A robot vacuum cleaner needs its fixed lid, which closes the top and rear flanks and holds the dust bin in. Datum: floor, midway between the wheels; x right, y forward, z up, in mm.
- Eight chassis bosses for 2.9 screws, tops at z 74.6: (±48, −60), (±92, 6), (±122, −68), (±31, 130).
- A faceplate of radius 150.5, with a cap in its middle, lies on it at z 79. A notch for the beacon cuts its nose back to y 135. Hooks at (±108, −88) and (±84, 118) catch outward under z 71.
- The bin's catch, 10 wide, y −114 to −110, rises to z 77.9 and pulls aft with 10 N. The bin's roof is at z 75.5 behind y −105, but it stands up to z 80.7 beyond radius 151, and round its release button at (0, −143), out to radius 19 from there.
- A 125 diameter key plate and chassis pads (x ±107 to ±131, y ±38) come up through it.
- A plug at (0, 106) is fitted from above.
- The bumper's lip slides over the front at z 79.8. Its beacon receiver sits in a holder 21 in diameter at (0, 155), which hangs to z 75.6 with its screws and moves 5 aft with the bumper.
- Flanks: radius 165, down to z 20, between bumper and bin.
- 500,000 a year, indoors.

The lid is a visible shell with many openings, so it is one ABS moulding, drawn straight up and down and parted under its deck and, at the skirts, along their feet. The gate sits on the outer edge of the front ledge, where the bumper's lip hides it.

Deck and skirts are 3 mm thick. The skirts lean in by 0.6 mm over their height, which serves as draft. The deck lies at z 76 to 79, so the faceplate and its cap cover every screw. Each screw sits in a cup that reaches down to its boss and leaves 1.8 mm under the head. The head then ends 0.2 mm below the deck's face.

The bin's catch enters a slot 11 mm wide and bears on its rear edge. Short walls beside four slots take the faceplate's hooks, with 0.5 mm of overlap. A hatch 32 mm wide and 30 mm long gives access to the plug. It ends at y 134, 1 mm behind the edge of the faceplate's notch; a 32 mm square one would reach y 136 and show up to 1 mm ahead of that edge. A slot 24 mm wide lets the beacon move with the bumper. At full travel the beacon's holder reaches y 139.5 and the slot ends at y 139, which leaves 0.5 mm. The lid can shift 0.15 mm on its screws, so with a slot that ended at y 139.45, only 0.05 mm behind the holder, the beacon could strike the deck. Ribs 3 mm deep stiffen the rear of the deck and stop at radius 100, ahead of the bin's high roof.

CAD program (build123d, mm):

```python
"""Top cover."""

import math
from build123d import *

def polar(r, bearing, about=(0, 0)):
    """A point at a bearing from the nose, positive to the right."""
    return about[0] + r * math.sin(math.radians(bearing)), about[1] + r * math.cos(math.radians(bearing))


def sides(*points):
    """Each point on the right and on the left."""
    return [(s * x, y) for x, y in points for s in (1, -1)]


def bearing(a, b):
    return math.degrees(math.atan2(b[0] - a[0], b[1] - a[1]))


def apex(a, ra, b, rb):
    """The point ra from a and rb from b, to the right of the way from a to b."""
    d = math.dist(a, b)
    return polar(ra, bearing(a, b) + math.degrees(math.acos((ra**2 + d**2 - rb**2) / (2 * ra * d))), a)


WALL = 2
THIN = 1.8
COVER = 3  # top and bottom covers
DRAFT = 0.55
BIG, SMALL = 2.9, 2.2  # thread-forming screws
CLEAR = {BIG: 3.2, SMALL: 2.5}
BODY_R = 165
TOP_Z = 81
RIM_Z = 20
FACE_R = 150.5
BIN_ANGLE = 43.4  # of each seam from the tail
SKIRT_END = ((151, 7), (165, -2))  # slanted front edge of a side skirt
LID_Z = TOP_Z - WALL  # upper face of the top cover
LID_UNDER = LID_Z - COVER
LID_SEAT = 74.6
LID_SCREWS = sides((48, -60), (92, 6))
LID_POSTS = sides((122, -68), (31, 130))
FACE_HOOKS = sides((108, -88), (84, 118))
HOOK_Z = 71
LEDGE_SLOTS = [(37, 43), (50.5, 54.5)]  # bearings, round the front of the faceplate
ARCH_PAD = (107, 131, -38, 38)
BUMPER_TRAVEL = 5
BEACON = (0, 155)
HATCH = (-16, 16, 104, 134)  # under the faceplate, 1 mm short of its notch; the beacon's lead is plugged in through it
BIN_X = 102
RELEASE = (0, -143)
CATCH_Y = (-114, -110)


def rect(x0, x1, y0, y1, r=0):
    with BuildSketch() as s:
        with Locations(((x0 + x1) / 2, (y0 + y1) / 2)):
            if r:
                RectangleRounded(abs(x1 - x0), abs(y1 - y0), r)
            else:
                Rectangle(abs(x1 - x0), abs(y1 - y0))
    return s.sketch


def rects(w, h, *points, r=0, turn=0):
    with BuildSketch() as s:
        with Locations(*(points or [(0, 0)])):
            if r:
                RectangleRounded(w, h, r, rotation=turn)
            else:
                Rectangle(w, h, rotation=turn)
    return s.sketch


def discs(d, *points):
    with BuildSketch() as s:
        with Locations(*(points or [(0, 0)])):
            Circle(d / 2)
    return s.sketch


def poly(*points):
    """A polygon; a third number rounds that corner."""
    with BuildSketch() as s:
        with BuildLine():
            Polyline(*[p[:2] for p in points], close=True)
        make_face()
        for p in points:
            if len(p) > 2:
                fillet(s.vertices().sort_by_distance((p[0], p[1], 0))[0], p[2])
    return s.sketch


def sector(r0, r1, a0, a1):
    """Part of a ring about the origin, between two bearings."""
    with BuildSketch() as s:
        with BuildLine():
            for r in (r0, r1):
                ThreePointArc(polar(r, a0), polar(r, (a0 + a1) / 2), polar(r, a1))
            for a in (a0, a1):
                Line(polar(r0, a), polar(r1, a))
        make_face()
    return s.sketch


def belt(*circles):
    """The outline that a belt takes round circles (centre, radius), given clockwise."""
    pairs = list(zip(circles, circles[1:] + circles[:1]))
    ways = [bearing(a, b) - math.degrees(math.acos((ra - rb) / math.dist(a, b))) for (a, ra), (b, rb) in pairs]
    with BuildSketch() as s:
        with BuildLine():
            for ((a, ra), (b, rb)), way, after in zip(pairs, ways, ways[1:] + ways[:1]):
                Line(polar(ra, way, a), polar(rb, way, b))
                ThreePointArc(polar(rb, way, b), polar(rb, way + (after - way) % 360 / 2, b), polar(rb, after, b))
        make_face()
    return s.sketch


def bar(a, b, width):
    return belt((a, width / 2), (b, width / 2))


def both(sketch):
    """A sketch with its mirror image on the left."""
    with BuildSketch() as s:
        add(sketch)
        mirror(about=Plane.YZ)
    return s.sketch


def grown(sketch, by):
    with BuildSketch() as s:
        add(sketch)
        offset(amount=by, kind=Kind.INTERSECTION)
    return s.sketch


def around(sketch, *bearings):
    """Copies of a sketch, turned about the origin to these bearings."""
    with BuildSketch() as s:
        with Locations(*[Rot(0, 0, -b) for b in bearings]):
            add(sketch)
    return s.sketch


def level(along, at):
    return {"X": Plane.YZ.offset(at), "Y": Plane.XZ.offset(-at), "Z": Plane.XY.offset(at)}[along]


def prism(sketch, start, end, along="Z", draft=None):
    """A sketch extruded from start to end. Over 3 mm it narrows by the draft; a negative draft widens it."""
    draft = DRAFT * (abs(end - start) > 3.001) if draft is None else draft
    plane = level(along, start)
    way = level(along, end).origin - plane.origin
    solids = []
    for face in sketch.faces():
        solid = Solid.extrude(plane.location * face, way)
        if draft:
            flanks = [f for f in solid.faces() if abs(f.normal_at().dot(plane.z_dir)) < 0.5]
            solid = solid.draft(flanks, Plane(plane.origin, z_dir=way), draft)
        solids.append(solid)
    return Part(solids)


def turned(profile, at=(0, 0), along="Z"):
    """A profile in (radius, distance along the axis), revolved about an axis through a point."""
    place = level(along, 0).location * Pos(*at) * Rot(180 * (along == "Y"), 0, 0)
    return Part([place * Solid.revolve(Plane.XZ.location * face, 360, Axis.Z) for face in profile.faces()])


def pad(sketch, root, tip, along="Z", draft=None):
    add(prism(sketch, root, tip, along, draft))


def pocket(sketch, mouth, floor, along="Z", draft=None):
    add(prism(sketch, mouth, floor, along, draft), mode=Mode.SUBTRACT)


def window(sketch, start, end, along="Z"):
    """A cut without draft, through a thin wall or for a pin."""
    pocket(sketch, start, end, along, 0)


def trim(solid):
    add(solid, mode=Mode.INTERSECT)


def hollow(solid):
    add(solid, mode=Mode.SUBTRACT)


def body_shape(inset=0, foot=RIM_Z):
    """The round body above the rim: wall, shoulder and top."""
    return turned(poly((0, foot), (BODY_R + 0.3 - inset + (RIM_Z - foot) / 100, foot), (BODY_R - 0.3 - inset, 77 - 0.75 * inset, 9 - inset),
                       (FACE_R + 1, TOP_Z - 0.3 - inset), (0, TOP_Z - 0.3 - inset)))


def notched(radius, nose=None, rear=None):
    """A disc with a round notch (centre y, radius, radius of the blends) at its nose, its rear or both."""
    ends, edges = [], []
    for way, notch in ((1, nose), (-1, rear)):
        if not notch:
            ends.append((0, way * radius))
            continue
        y, r, blend = notch
        centre = apex((0, 0), radius - blend, (0, abs(y)), r + blend)
        on_rim, on_notch = polar(radius, bearing((0, 0), centre)), polar(blend, bearing(centre, (0, abs(y))), centre)
        middle = polar(blend, (bearing(centre, on_rim) + bearing(centre, on_notch)) / 2, centre)
        edges += [Edge.make_three_point_arc(*[(s * u, way * v) for u, v in (on_rim, middle, on_notch)]) for s in (1, -1)]
        edges.append(Edge.make_three_point_arc(*[(u, way * v) for u, v in (on_notch, (0, abs(y) - r), (-on_notch[0], on_notch[1]))]))
        ends.append((on_rim[0], way * on_rim[1]))
    edges += [Edge.make_three_point_arc(*[(s * u, v) for u, v in (ends[0], (radius, 0), ends[1])]) for s in (1, -1)]
    with BuildSketch() as s:
        make_face(edges)
    return s.sketch


def face_outline(grow=0, nose=True):
    """The faceplate's edge, with its notches for the beacon receiver and the bin release."""
    return notched(FACE_R + grow, nose and (BEACON[1] + 2, 22 - grow, 22 + grow), (RELEASE[1], 19.5 - grow, 20 + grow))


def behind(edge):
    """All that lies behind a slanted edge and its mirror image."""
    far, near = polar(40, bearing(*edge), edge[1]), polar(-30, bearing(*edge), edge[0])
    return poly((-near[0], near[1]), near, far, (far[0], -200), (-far[0], -200), (-far[0], far[1]))


def tail(half_width, front, angle):
    """The bin's bay in plan: parallel sides that flare along the seams."""
    knee, far = (half_width, -half_width / math.tan(math.radians(angle))), polar(250, 180 - angle)
    return poly((-half_width, front), (half_width, front), knee, far, (-far[0], far[1]), (-knee[0], knee[1]))


arch = grown(rect(*ARCH_PAD, 2), 0.4)
with BuildPart() as p:
    # side skirts with their shoulders
    add(body_shape())
    hollow(body_shape(COVER, RIM_Z - 1) - prism(discs(2 * FACE_R + 5), LID_UNDER, TOP_Z, draft=0))
    window(discs(2 * (FACE_R + 0.6)), LID_Z, TOP_Z)
    trim(prism(behind(SKIRT_END) - tail(BIN_X, -100, BIN_ANGLE + 0.6), RIM_Z, TOP_Z))
    # deck under the faceplate, with the ledge that the bumper's lip rides over
    pad(face_outline(nose=False) + ((discs(310, (0, 3.5)) & rect(-200, 200, -200, 157)) - behind(SKIRT_END)), LID_UNDER, LID_Z)
    pad(Pos(0, 3.5) * both(sector(152.3, 154.9, 8, 56)), LID_UNDER, 63)  # apron
    pad(sector(90, 118, -60, 60), LID_UNDER, LID_SEAT)
    window(sector(92, 116, -59, 59), LID_Z, LID_SEAT + 2.4)  # shallow recess under the faceplate and its cap
    pad(Sketch() + [sector(r, r + 1.4, 100, 260) for r in (70, 84, 99)] + around(rect(-0.7, 0.7, 71, 100), 105, 120, 160, 180, 200, 240, 255), LID_UNDER, LID_UNDER - 3)
    window(discs(136) + both(arch) + bar((0, BEACON[1] - BUMPER_TRAVEL + 1), (0, 170), 24) + rect(-5.5, 5.5, CATCH_Y[0] - 0.2, CATCH_Y[1] + 1), LID_Z, LID_UNDER)
    window(rect(*HATCH, 3), LID_Z, LID_SEAT)
    window(both(Sketch() + [sector(FACE_R - 1, FACE_R + 1.8, *slot) for slot in LEDGE_SLOTS]), LID_Z, LID_Z - 1.5)
    # screw cups and the catches of the faceplate's hooks
    pad(discs(9.6, *LID_SCREWS, *LID_POSTS), LID_UNDER, LID_SEAT)
    window(discs(6.2, *LID_SCREWS, *LID_POSTS), LID_Z, LID_SEAT + THIN)
    window(discs(CLEAR[BIG], *LID_SCREWS, *LID_POSTS), LID_Z, LID_SEAT)
    pad(rects(2, 9, *[(x + math.copysign(1.95, x), y) for x, y in FACE_HOOKS]), LID_UNDER, HOOK_Z)
    window(rects(2.7, 8.6, *[(x - math.copysign(0.4, x), y) for x, y in FACE_HOOKS]), LID_Z, LID_UNDER)

result = p.part
```
